The floor joins two upright arms to the vertical spindle of a rate table; its datum is the spindle's flange face, with y towards the arms. The spindle brings a 50 mm spigot 5 high, eight M6 threads on 80 mm and a 6 mm dowel at x 40, while the arms stand at height 33, reach out to y ±153 and take M8 screws at x ±85, y ±110 and ±140, with 6 mm dowels at y ±125. Leads rise through the spindle to two connectors 16 high, each held by two M3 screws 32 apart, then run as a 16 mm harness and an 8 mm lead to 44 mm holes centred at y ±153, height 24; an earth lug beside the connectors takes an M3 screw, which must earth the floor; a frame sweeps down to height 37, an M16x1.5 locking plunger stands at x -47, y 114, and a 200 N push at height 326 must be carried; 40 a year.

The arms stand at 33 and the frame sweeps 4 mm above that, so the floor is 33 thick and everything has to fit inside it. I mill it from 6061-T6 plate and anodise it, all but the earth screw's M3 thread at x 44, y -56: the anodic layer insulates, so that thread is masked and stays bare.

A well of 116 x 148 is cut from above down to 9 mm. Under its sunk lid seat that leaves 18.5 mm for the 16 mm connectors. Channels 20 wide take the harness to one end and the thinner lead to the other. The seat is 5.5 deep, which keeps lid and screw heads below the top.

From below, pockets 29 deep lighten the plate and leave a 4 mm skin. One is omitted, because the plunger needs the full thickness for its thread. Round the spindle the floor widens from 190 to 224, making up for the metal lost to the well. Across that section the push gives about 63 N m and 5 MPa. The arm screws enter from below in counterbores, and eight M6 screws go down through the well.

The part in build123d (millimetres):

```python
"""Yoke floor."""

import math
from build123d import *

METRIC = {2.5: (0.45, 2.05, 2.9, 5.5), 3: (0.5, 2.5, 3.4, 6.5), 4: (0.7, 3.3, 4.5, 8), 5: (0.8, 4.2, 5.5, 10),
          6: (1, 5, 6.6, 11), 8: (1.25, 6.8, 9, 15), 12: (1.5, 10.5, 13.5, 20), 16: (1.5, 14.5, 17.5, 26)}
RUN_OUT = 3                     # pitches drilled beyond a blind thread
LEAD_IN = 0.5                   # chamfer on turned edges and on the mouths of seats
SLIP = 0.02                     # the spindle dowel's hole is so much over; the spigot's play comes off the spigot
PRESS = 0.02                    # a dowel's tight hole is reamed so much under, its other hole as much over
CUTTER_R, SMALL_CUTTER_R = 10, 7  # upright inside corners
SPINDLE_SPIGOT = (50, 5)
SPINDLE_PCD = 80
SPINDLE_DOWEL = (6, 16)
YOKE_W, FLOOR_T, FLOOR_L = 190, 33, 306
WAIST_W, WAIST_L = 224, 140     # the floor widens round the outer axis
WELL, WELL_Z = (116, 148), 9    # wiring well in the floor
WELL_LID, WELL_SEAT, WELL_SCREW = (130, 172), 5.5, (50, 80)
CHANNEL_W, WELL_TONGUES = 20, 258
WELL_EARTH = (44, -56)
PORT_D, PORT_Z, PORT_DEPTH = 44, 24, 35  # the harness leaves the floor here
FLOOR_POCKETS = [((88, 0), (38, 124)), ((47, 114), (42, 44))]  # place, size
FLOOR_POCKET_DEPTH = 29
ARM_SCREWS, ARM_DOWEL_AT, ARM_DOWEL = [(85, 110), (85, 140)], (85, 125), (6, 20)
ARM_DOWEL_DEPTH = 11
ARM_SCREW_SUNK = 9
LOCK_THREAD = 16
OUTER_LOCK_AT = (-47, 114)
COUPLER_SCREWS = 32
WELL_COUPLER_Y = 60
DOWN = (Align.CENTER, Align.CENTER, Align.MAX)


def circle_of(count, pcd, start=0):
    angles = [math.radians(start + 360 * k / count) for k in range(count)]
    return [(pcd / 2 * math.cos(a), pcd / 2 * math.sin(a)) for a in angles]


def four(x, y):
    return [(x, y), (-x, y), (-x, -y), (x, -y)]


def two(x, y=0):
    return [(x, y), (-x, -y)]


SPINDLE_SCREWS, SPINDLE_DOWELS = circle_of(8, SPINDLE_PCD, 22.5), circle_of(1, SPINDLE_PCD)
FLOOR_SCREWS, FLOOR_DOWELS = [p for at in ARM_SCREWS for p in four(*at)], four(*ARM_DOWEL_AT)
WELL_SCREWS, WELL_COUPLER_SCREWS = four(*WELL_SCREW), four(COUPLER_SCREWS / 2, WELL_COUPLER_Y)
BASE_UNDER = Plane((0, 0, 0), (1, 0, 0), (0, 0, -1))
FLOOR_ENDS = [Plane((0, s * FLOOR_L / 2, 0), (-s, 0, 0), (0, s, 0)) for s in (-1, 1)]


def level(z):
    return Plane.XY.offset(z)


def under(z):
    """A face that looks down, with x as the piece has it."""
    return BASE_UNDER.offset(-z)


def bore(face, points, d, depth, lead_in=0):
    """Plain holes, down from a face."""
    with Locations(face), Locations(*points):
        Cylinder(d / 2, depth, align=DOWN, mode=Mode.SUBTRACT)
        if lead_in:
            Cone(d / 2, d / 2 + lead_in, lead_in, align=DOWN, mode=Mode.SUBTRACT)


def tapped(face, points, size, depth, blind=True):
    pitch, core = METRIC[size][:2]
    bore(face, points, size, depth)
    if blind:
        bore(face, points, core, depth + RUN_OUT * pitch)


def clearance(face, points, size, depth, sunk=0):
    bore(face, points, METRIC[size][2], depth)
    if sunk:
        bore(face, points, METRIC[size][3], sunk)


def rounded(size, r, face=Plane.XY, at=((0, 0),)):
    with BuildSketch(face) as outline:
        with Locations(*at):
            RectangleRounded(*size, r)
    return outline.sketch


def floor_outline():
    flank = WAIST_L / 2 + (WAIST_W - YOKE_W) / 2
    with BuildSketch() as outline:
        Rectangle(YOKE_W, FLOOR_L)
        Polygon(*sorted(four(WAIST_W / 2, WAIST_L / 2) + four(YOKE_W / 2, flank), key=lambda p: math.atan2(p[1], p[0])), align=None)
        fillet([v for v in outline.vertices() if abs(abs(v.Y) - flank) < 0.01], CUTTER_R)
    return outline.sketch


def well_lid(play=0):
    """Covers the well, and with two tongues the channels up to the arms."""
    with BuildSketch() as outline:
        Rectangle(WELL_LID[0] + play, WELL_LID[1] + play)
        Rectangle(CHANNEL_W + 12 + play, WELL_TONGUES + play)
        fillet(outline.vertices(), SMALL_CUTTER_R)
    return outline.sketch


def floor_seat():
    return level(FLOOR_T) * well_lid(play=1)


def floor_channels():
    """From the well to each end of the floor."""
    length = (FLOOR_L - WELL[1]) / 2 + CHANNEL_W
    return rounded((CHANNEL_W, length), SMALL_CUTTER_R, level(FLOOR_T), two(0, (FLOOR_L + WELL[1]) / 4))


def floor_pockets():
    with BuildSketch() as pockets:
        for at, size in FLOOR_POCKETS:
            with Locations(*sorted(set(four(*at)) - {OUTER_LOCK_AT})):
                RectangleRounded(*size, CUTTER_R)
    return pockets.sketch


with BuildPart() as floor:
    extrude(floor_outline(), FLOOR_T)
    extrude(floor_seat(), -WELL_SEAT, mode=Mode.SUBTRACT)
    extrude(rounded(WELL, CUTTER_R, level(FLOOR_T)), WELL_Z - FLOOR_T, mode=Mode.SUBTRACT)
    extrude(floor_channels(), WELL_Z - FLOOR_T, mode=Mode.SUBTRACT)
    extrude(floor_pockets(), FLOOR_POCKET_DEPTH, mode=Mode.SUBTRACT)
    for end in FLOOR_ENDS:
        bore(end, [(0, PORT_Z)], PORT_D, PORT_DEPTH)
    bore(under(0), [(0, 0)], SPINDLE_SPIGOT[0], WELL_Z, LEAD_IN)
    clearance(under(0), SPINDLE_SCREWS, 6, WELL_Z)
    bore(under(0), SPINDLE_DOWELS, SPINDLE_DOWEL[0] + SLIP, WELL_Z)
    clearance(under(0), FLOOR_SCREWS, 8, FLOOR_T, sunk=ARM_SCREW_SUNK)
    bore(level(FLOOR_T), FLOOR_DOWELS, ARM_DOWEL[0] - PRESS, ARM_DOWEL_DEPTH)
    tapped(level(FLOOR_T - WELL_SEAT), WELL_SCREWS, 3, 8)
    tapped(level(WELL_Z), WELL_COUPLER_SCREWS + [WELL_EARTH], 3, WELL_Z, blind=False)
    tapped(level(FLOOR_T), [OUTER_LOCK_AT], LOCK_THREAD, FLOOR_T, blind=False)

result = floor.part
```
